Rear end of a servo motor: holds the rear bearing, houses the encoder and carries the connector box. Datum: joint with the body, z = 0, rear negative; y up from the shaft's axis.

- Body: 114 mm square, each corner cut back to 75 mm flats as a channel for the mounting bolts at (±46, ±46) and their key; bore 108 mm by 7 deep, O-ring of 1.5 mm cord.
- Four M5 tie screws at (±51, ±31.5), heads seated at z = −7, up to 8.9 kN each.
- Bearing 40 × 12 mm from z = −22 to −10. It must slide; a spring and shim behind it need 2.4 mm and press 70 N. Radial load 150 N.
- Encoder: 56 mm across, z = −36 to −80 with its board; its coupling, 59 mm wide, reaches forward to z = −30.5; two M3 tabs at x = ±35, z = −38.
- Cover: face z = −88, spigot 104 mm, four M4 at (±32, ±46).
- Lid: 86 × 56 mm at y = 59.5, from z = 0 to −86, four M4 at 78 × 47, gasket beneath.
- Phase leads and encoder harness reach the box separately. An earth screw is needed there, and a screw for the ear of the phase leads' socket.
- Dust and water jets (IP65), 147 °C; 10,000 a year.

One casting replaces a bearing shield, an encoder can and a connector box, and saves the sealed joints between them. It is die-cast in A380, with a slide that forms the box from above.

A 3.5 mm bulkhead divides the motor's room from the encoder's. It does not seal them from each other: at each bead a half-round opening of 9 mm radius goes through its rim, where the metal would be too thick. The drum's inner wall is narrowest there, at 101 mm, so one core draws out forward and one rearward. The bearing hub stands on the bulkhead, stiffened by four ribs. Its bore is 40.02 mm, so the outer ring can slide under the spring.

Two windows, one on each side of the bulkhead, lead up into the box and keep the phase leads away from the harness. Two bosses in the box take the earth screw and a socket's ear.

The collar under the tie screws' heads is 7 mm thick. Four slim beads along the drum hold the cover's threads. The castings are tumbled so that no edge cuts a lead, then the seats and joint faces are machined.

The part in CadQuery (millimetres):

```python
"""Rear housing: z = 0 is its joint with the body.

Places named ..._AT are measured from the motor's mounting face, which lies at z = 175; less JOINT_AT, they give z.
"""

import math
import cadquery as cq

STOCK = 0.5  # left on faces that are cut
DRAFT_OUT, DRAFT_IN, DRUM_DRAFT = 1.5, 3, 0.55
CAST_WALL = 3.5
LEAD_IN = 0.5
FLANGE = 115
TIE_LEAD = 3.6
BODY, BODY_FLAT, BODY_EDGE_R, CHANNEL_R = 114, 75, 3, 9
JOINT_AT = -175
REGISTER_D = 108
REGISTER_L = 7
SPIGOT_L, SPIGOT_BORE, SPIGOT_PLAY = 6, 102, 0.03
TIE_X = 51
TIE_Y = 31.5
GROOVE_DEPTH = 1.15
GROOVE_W = 2
GROOVE_FROM = 2
SHIM_T = 0.5
M4_THREAD = 9.2
M4_DRILLED = 10.5
COLLAR_T, COLLAR_EDGE_R, PARTING = 7, 1, -3.5
DRUM_D, REAR_AT = 109, -263
LUG_X, LUG_Y, LUG_R, LUG_BLEND = 32, 46, 4, 2.5
DRUM_L = JOINT_AT - REAR_AT
BOX_L, BOX_W, BOX_R, BOX_TOP = 86, 56, 3.5, 59.5
TIE_CORED = 5.8
BULKHEAD_AT, REAR_HUB_AT, REAR_HUB_D, TAIL_HOLE = -199.5, -183, 47, 27
REAR_BEARING, REAR_BEARING_AT = (17, 24.4, 6.7, 40, 12), -197  # 6203, sliding
SLIDING_PLAY = 0.02
WAVE_HIGH = 1.9
REAR_SEAT_AT = REAR_BEARING_AT - WAVE_HIGH - SHIM_T
STRUTS, STRUT_H = (30, 150, 210, 330), 9  # ribs round the hub
TAB_CIRCLE, TAB_AT, TAB_BOSS_D = 70, -213, 7.5  # two bosses for the encoder's spring tabs
TAB_THREAD, TAB_DRILLED = 8.5, 9.5
COVER_REGISTER_D, DRUM_BORE, WAIST_D, OPENING_D = 104, 103.4, 101, 18
POCKET, REBATE = (74.6, 44.6, 7), (81, 51, 8.5)  # length, width and corner cut
PLATE_THREAD, PLATE_DRILLED, PLATE_CORED = 7.7, 9, 3
REBATE_DEPTH = 1.6
WINDOW_W, WINDOWS_AT = 38, ((-183, -197), (-228, -251))  # for the power leads and the feedback harness
EARTH_AT = -220
EAR_AT = -208
BOX_BOSS_D = 8
BOX_BOSS_TOP = 57.5
PLATE_SCREWS = (78, 47)
PLATE_AT = JOINT_AT - BOX_L / 2


def slope(degrees):
    return math.tan(math.radians(degrees))


def corners(x, y):
    return [(x, y), (-x, y), (-x, -y), (x, -y)]


def outline(points):
    """A closed outline through corners (u, v), or (u, v, radius) where they are rounded."""
    ends = [p[:2] for p in points]
    sketch = cq.Sketch().polygon([*ends, ends[0]])
    for u, v, *radius in points:
        if radius:
            corner = cq.selectors.NearestToPointSelector((u, v, 0))
            sketch = sketch.reset().vertices(corner).fillet(radius[0])
    return sketch.reset()


def turned(points):
    """The solid of a half section (r, z) revolved about the shaft."""
    return cq.Workplane("XZ").placeSketch(outline(points)).revolve(360, (0, 0, 0), (0, 1, 0))


def level(z):
    return cq.Workplane("XY", origin=(0, 0, z))


def octagon(length, width, cut, radius=3):
    """The corners of a rectangle that is cut back round the plate's screws."""
    x, y = length / 2, width / 2
    quarter = [(x, y - cut), (x - cut, y)]
    half = quarter + [(-u, v) for u, v in reversed(quarter)]
    return [(u, v, radius) for u, v in half + [(-u, -v) for u, v in half]]


def body_corners():
    """The square body with a channel in each corner for the mounting bolts and their key."""
    x, y = BODY / 2, BODY_FLAT / 2
    side = [(x, -y, BODY_EDGE_R), (x, y, BODY_EDGE_R), (y, y, CHANNEL_R)]
    half = side + [(-v, u, r) for u, v, r in side]
    return half + [(-u, -v, r) for u, v, r in half]


def drum_outline(grow=0.0):
    """The drum with its two decks and four beads, grown by the draft."""
    radius = DRUM_D / 2 + grow
    return (
        cq.Sketch()
        .circle(radius)
        .rect(2 * LUG_X, 2 * (LUG_Y + LUG_R + grow))
        .push(corners(LUG_X, LUG_Y))
        .circle(LUG_R + grow)
        .reset()
        .clean()
        .vertices()
        .filter(lambda v: abs(math.hypot(v.X, v.Y) - radius) < 0.01 and abs(v.Y) > 1)
        .fillet(LUG_BLEND - grow)
        .reset()
    )


def spigot_profile(register, face, way):
    """The cut outline (r, z) of a spigot with its O-ring groove, from its end to its root on the face; way: where it points."""
    r, floor = (register - SPIGOT_PLAY) / 2, register / 2 - GROOVE_DEPTH
    steps = [(r - LEAD_IN, SPIGOT_L), (r, SPIGOT_L - LEAD_IN), (r, GROOVE_FROM + GROOVE_W), (floor, GROOVE_FROM + GROOVE_W), (floor, GROOVE_FROM), (r, GROOVE_FROM), (r, 0)]
    return [(u, face + way * z) for u, z in steps]


def tapped(at, direction, d, pitch, thread, drilled, point=140):
    """A blind tapped hole, as the solid to take away: the thread at its major diameter, the drilled hole and its point."""
    core = (d - pitch) / 2
    tip = core / slope(point / 2)
    hole = turned([(0, -1), (d / 2, -1), (d / 2, thread), (core, thread), (core, drilled), (0, drilled + tip)])
    return cq.Workplane(obj=hole.val().moved(cq.Plane(at, (1, 0, 0), direction).location))


TIES = corners(TIE_X, TIE_Y)


def register_profile(register, face, way):
    """The cut outline (r, z) of a register, from its mouth inward; way: where the spigot goes in."""
    return [(register / 2 + LEAD_IN, face), (register / 2, face + way * 3 * LEAD_IN), (register / 2, face + way * REGISTER_L)]


LUGS, TAB_SCREWS = corners(LUG_X, LUG_Y), [(TAB_CIRCLE / 2, 0), (-TAB_CIRCLE / 2, 0)]
BOX_PLANE = cq.Plane((0, BOX_TOP, -BOX_L / 2), (0, 0, 1), (0, 1, 0))  # the top of the connector box; its x runs forward along the shaft, its y across
PLATE_HOLES = corners(PLATE_SCREWS[0] / 2, PLATE_SCREWS[1] / 2)
BOX_BOSSES = [(at - PLATE_AT, 0) for at in (EARTH_AT, EAR_AT)]
BEAD_POCKETS = corners(LUG_X + 0.5, LUG_Y + 1.5)
BULKHEAD = BULKHEAD_AT - JOINT_AT
WAIST, DRUM_END = BULKHEAD - CAST_WALL / 2, -DRUM_L - STOCK


def box_level(offset):
    return cq.Workplane(BOX_PLANE).workplane(offset=offset)


def drum_wall():
    """The drum's inner wall (r, z), which is narrowest in the middle of the bulkhead."""
    return [(SPIGOT_BORE / 2, SPIGOT_L + STOCK), (WAIST_D / 2, WAIST), (DRUM_BORE / 2, DRUM_END)]


def bulkhead():
    """The wall between the motor's room and the encoder's, with the bearing hub; it is cut back at the beads, where the metal would be too thick."""
    hub_end, back, floor = REAR_HUB_AT - JOINT_AT + STOCK, BULKHEAD - CAST_WALL, REAR_SEAT_AT - JOINT_AT + STOCK
    seat, rim = REAR_BEARING[3] / 2, WAIST_D / 2 + 0.3
    wall = turned([
        (rim + 1, BULKHEAD + 3), (rim, BULKHEAD + 3), (rim, BULKHEAD, 2), (REAR_HUB_D / 2 + 0.8, BULKHEAD, 2), (REAR_HUB_D / 2, hub_end), (seat - 0.25, hub_end),
        (seat - 0.95, floor, 0.8), (TAIL_HOLE / 2 - 0.3, floor), (TAIL_HOLE / 2 - 0.6, back), (rim, back, 2), (rim, back - 3), (rim + 1, back - 3)])
    reach = rim / math.hypot(LUG_X, LUG_Y)
    for way in (-1, 1):
        openings = level(WAIST).pushPoints(corners(LUG_X * reach, LUG_Y * reach)).circle(OPENING_D / 2)
        wall = wall.cut(openings.extrude(6 * way, taper=-DRAFT_IN))
    return wall


def rear_housing_casting():
    back, lean = BULKHEAD - CAST_WALL, slope(DRUM_DRAFT)
    body = outline(body_corners())
    casting = level(PARTING).placeSketch(body).extrude(-COLLAR_T - PARTING, taper=2)
    casting = casting.faces("<Z").edges().fillet(COLLAR_EDGE_R)
    casting = casting.union(level(PARTING).placeSketch(body).extrude(STOCK - PARTING, taper=2))
    drum = level(PARTING).placeSketch(
        drum_outline(lean * (DRUM_L + PARTING)),
        drum_outline(lean * (DRUM_L + DRUM_END)).moved(cq.Location((0, 0, DRUM_END - PARTING))),
    ).loft(ruled=True)
    casting = casting.union(drum)
    casting = casting.union(turned([(0, STOCK), (REGISTER_D / 2 + 0.7, STOCK), (REGISTER_D / 2 + 0.4, SPIGOT_L + STOCK), (0, SPIGOT_L + STOCK)]))
    # The connector box narrows toward the rear by the drum's draft.
    front, wide, narrow = BOX_L / 2 + STOCK, BOX_W / 2 + lean * BOX_L / 2, BOX_W / 2 - lean * BOX_L / 2
    plan = [(front, -wide, BOX_R), (front, wide, BOX_R), (-BOX_L / 2, narrow, BOX_R), (-BOX_L / 2, -narrow, BOX_R)]
    casting = casting.union(box_level(STOCK).placeSketch(outline(plan)).extrude(LUG_Y - BOX_TOP))
    casting = casting.edges().filter(
        lambda e: e.Length() > BOX_W and abs(abs(e.Center().x) - BOX_W / 2) < 0.5 and e.Center().y < BOX_TOP - 5
    ).fillet(0.8)
    # Its pocket comes down to the drum, with two bosses and a window into each room
    pocket = box_level(STOCK).placeSketch(outline(octagon(*POCKET))).extrude(LUG_Y - BOX_TOP, taper=DRAFT_IN)
    pocket = pocket.cut(cq.Workplane("XY").cylinder(2 * DRUM_L, DRUM_D / 2 - 0.5))
    bosses = box_level(BOX_BOSS_TOP - BOX_TOP + STOCK).pushPoints(BOX_BOSSES).circle(BOX_BOSS_D / 2)
    casting = casting.cut(pocket.cut(bosses.extrude(-6, taper=-DRAFT_IN)))
    casting = casting.cut(box_level(STOCK).pushPoints(PLATE_HOLES).circle(PLATE_CORED / 2).extrude(-PLATE_THREAD, taper=DRAFT_OUT))
    for start, end in WINDOWS_AT:
        window = cq.Sketch().rect(start - end, WINDOW_W).vertices().fillet(6).reset()
        place = cq.Workplane(BOX_PLANE).center((start + end) / 2 - PLATE_AT, 0)
        casting = casting.cut(place.placeSketch(window).extrude(LUG_Y - BOX_TOP - 3, taper=DRAFT_IN))
    # The motor's room with the bearing hub and its ribs, and the encoder's room
    casting = casting.cut(turned([(0, SPIGOT_L + STOCK), *drum_wall(), (0, DRUM_END)]))
    casting = casting.union(bulkhead())
    rib = (
        level(BULKHEAD - 1)
        .center((REAR_HUB_D + SPIGOT_BORE) / 4, 0)
        .rect((SPIGOT_BORE - REAR_HUB_D) / 2 + 2, CAST_WALL)
        .extrude(STRUT_H + 1, taper=DRAFT_IN)
    )
    for turn in STRUTS:
        casting = casting.union(rib.rotate((0, 0, 0), (0, 0, 1), turn))
    tabs = level(back + 1).pushPoints(TAB_SCREWS).circle(TAB_BOSS_D / 2 + 0.4)
    casting = casting.union(tabs.extrude(TAB_AT - JOINT_AT - STOCK - back - 1, taper=DRAFT_IN))
    # Cored holes for the tie screws
    ties = level(STOCK).pushPoints(TIES).circle(TIE_CORED / 2 + slope(DRAFT_OUT) * COLLAR_T)
    casting = casting.cut(ties.extrude(-COLLAR_T - STOCK, taper=DRAFT_OUT))
    # A pocket where each bead meets the collar
    return casting.cut(level(STOCK).pushPoints(BEAD_POCKETS).circle(TIE_LEAD / 2).extrude(-COLLAR_T, taper=DRAFT_IN))


def rear_seat_profile():
    seat, face, floor = (REAR_BEARING[3] + SLIDING_PLAY) / 2, REAR_HUB_AT - JOINT_AT, REAR_SEAT_AT - JOINT_AT
    return [(REAR_HUB_D / 2 + 1, face), (seat + 2 * LEAD_IN, face), (seat, face - 2 * LEAD_IN), (seat, floor), (TAIL_HOLE / 2, floor), (TAIL_HOLE / 2, BULKHEAD - CAST_WALL - 0.5)]


far, ahead, inside = FLANGE, SPIGOT_L + 2, SPIGOT_BORE / 2 - 2
housing = rear_housing_casting()
housing = housing.cut(turned([(inside, ahead), (inside, SPIGOT_L), *spigot_profile(REGISTER_D, 0, 1), (far, 0), (far, ahead)]))
housing = housing.cut(turned([*rear_seat_profile(), (0, BULKHEAD - CAST_WALL - 0.5), (0, 0), (REAR_HUB_D / 2 + 1, 0)]))
housing = housing.cut(level(TAB_AT - JOINT_AT).pushPoints(TAB_SCREWS).circle(TAB_BOSS_D).extrude(-2))
for x, y in TAB_SCREWS:
    housing = housing.cut(tapped((x, y, TAB_AT - JOINT_AT), (0, 0, 1), 3, 0.5, TAB_THREAD, TAB_DRILLED))
housing = housing.cut(turned([(far, -DRUM_L - 2), (far, -DRUM_L), *register_profile(COVER_REGISTER_D, -DRUM_L, 1), (inside, REGISTER_L - DRUM_L), (inside, -DRUM_L - 2)]))
for x, y in LUGS:
    housing = housing.cut(tapped((x, y, -DRUM_L), (0, 0, 1), 4, 0.7, M4_THREAD, M4_DRILLED))
housing = housing.cut(cq.Workplane(BOX_PLANE).rect(2 * BOX_L, 2 * BOX_W).extrude(2 * STOCK))
housing = housing.cut(cq.Workplane(BOX_PLANE).placeSketch(outline(octagon(*REBATE, 4))).extrude(-REBATE_DEPTH))
for at in PLATE_HOLES:
    housing = housing.cut(tapped(BOX_PLANE.toWorldCoords(at), (0, -1, 0), 4, 0.7, PLATE_THREAD, PLATE_DRILLED))
boss_tops = box_level(BOX_BOSS_TOP - BOX_TOP).pushPoints(BOX_BOSSES)
housing = housing.cut(boss_tops.circle(BOX_BOSS_D / 2 + 1).extrude(2))
housing = housing.cut(box_level(BOX_BOSS_TOP - BOX_TOP).pushPoints(BOX_BOSSES).circle(2).extrude(-9))

result = housing
```
